A spring barrel on a robot swings between two iron cheeks, on one pin at each side. Depths are from a cheek's outer face, inward.

- Cheek: 50 mm honed bore, 38.3 mm deep.
- Barrel: lined bush, 45 mm bore, from 38.5 to 61 mm, its mouth rounded by 2 mm. Behind it the hole opens into the barrel, where the spring and its piston slide past at 65 mm.
- The barrel is already in place when the pin goes in, from outside. A split sleeve on the barrel's rod keeps the spring's force off the pin meanwhile.
- An M10 screw comes down radially at 24 mm depth and reaches to 12 mm from the axis; it must keep the pin from turning or creeping out.
- A push-in cap needs the first 7 mm of the bore.
- Load: 15 kN across the pin, with slow swings of up to 20° either way.
- Fitters must be able to draw the pin out again.
- Outdoor-grade sealing isn't needed; expect dust and oil mist. Yearly need: 2000.

The pin has to slide in by hand and still carry 15 kN, so it is a stepped plug: 49.98 mm in the cheek and 44.95 mm in the bush. It starts 8 mm deep, behind the cap, and ends at 60 mm, 5 mm short of the spring and its piston. The step finishes at 38.0 mm, just inside the cheek, so it cannot rub on the bush's flange.

Bending is small: 15 kN × 11.8 mm / 8946 mm³ = 20 MPa. The bush matters more, at 15 000 / (45 × 18.5) = 18 MPa, and its lining wants a smooth, hard-wearing partner. I therefore turn the pin from tempered 42CrMo4 and grind both diameters.

A radial M10 thread takes the lock screw, which draws the pin against its bore and removes the play. An M8 thread in the outer face is for a puller. It sits 12 mm off centre, on the side away from the lock screw, so the two holes never meet. Before the pin is drawn, the sleeve must be back on the rod and bear the spring's force, or the barrel jumps as the pin comes free.

The part in CadQuery (millimetres):

```python
"""Trunnion pin."""

import cadquery as cq

PITCH = {8: 1.25, 10: 1.5}
LEAD = 0.5  # lead-in chamfer

CHEEK_GAP, TRUNNION_SEAT, TRUNNION_D, TRUNNION_BUSH = 148, 40, 45, 50  # from the barrel's axis to each cheek as cast
BARREL_HALF = 147
BUSH_FLANGE = 2.5
TRUNNION_PLAY = 0.2
TRUNNION_GAP = BARREL_HALF + BUSH_FLANGE + TRUNNION_PLAY  # to each milled face
TRUNNION_END = -8
LOCK_AT = -24
TRUNNION_SHOULDER = TRUNNION_GAP - CHEEK_GAP - TRUNNION_SEAT + 0.3
TRUNNION_PIN = [
    (0, TRUNNION_END),
    (TRUNNION_BUSH / 2 - 0.01 - LEAD, TRUNNION_END),
    (TRUNNION_BUSH / 2 - 0.01, TRUNNION_END - LEAD),
    (TRUNNION_BUSH / 2 - 0.01, TRUNNION_SHOULDER + 1.5),
    (TRUNNION_D / 2 - 0.025, TRUNNION_SHOULDER),
    (TRUNNION_D / 2 - 0.025, -TRUNNION_SEAT - 20 + 1),
    (TRUNNION_D / 2 - 0.025 - 1, -TRUNNION_SEAT - 20),
    (0, -TRUNNION_SEAT - 20),
]


def tap_drill(d):
    return {8: 6.8, 12: 10.2}.get(d, d - PITCH[d])


def tapped(plane, d, depth):
    """What a tapped hole takes away: the thread, and its core drilled two pitches deeper."""
    thread = cq.Workplane(plane).circle(d / 2).extrude(-depth)
    core = cq.Workplane(plane).circle(tap_drill(d) / 2).extrude(-depth - 2 * PITCH[d])
    return thread.union(core)


puller_thread = tapped(cq.Plane(origin=(0, -12, TRUNNION_END), xDir=(1, 0, 0), normal=(0, 0, 1)), 8, 12)
lock_screw = tapped(cq.Plane(origin=(0, TRUNNION_BUSH / 2, LOCK_AT), xDir=(-1, 0, 0), normal=(0, 1, 0)), 10, 16)

result = (
    cq.Workplane("XZ")
    .polyline(TRUNNION_PIN)
    .close()
    .revolve(360, (0, 0, 0), (0, 1, 0))
    .cut(puller_thread)
    .cut(lock_screw)
)
```
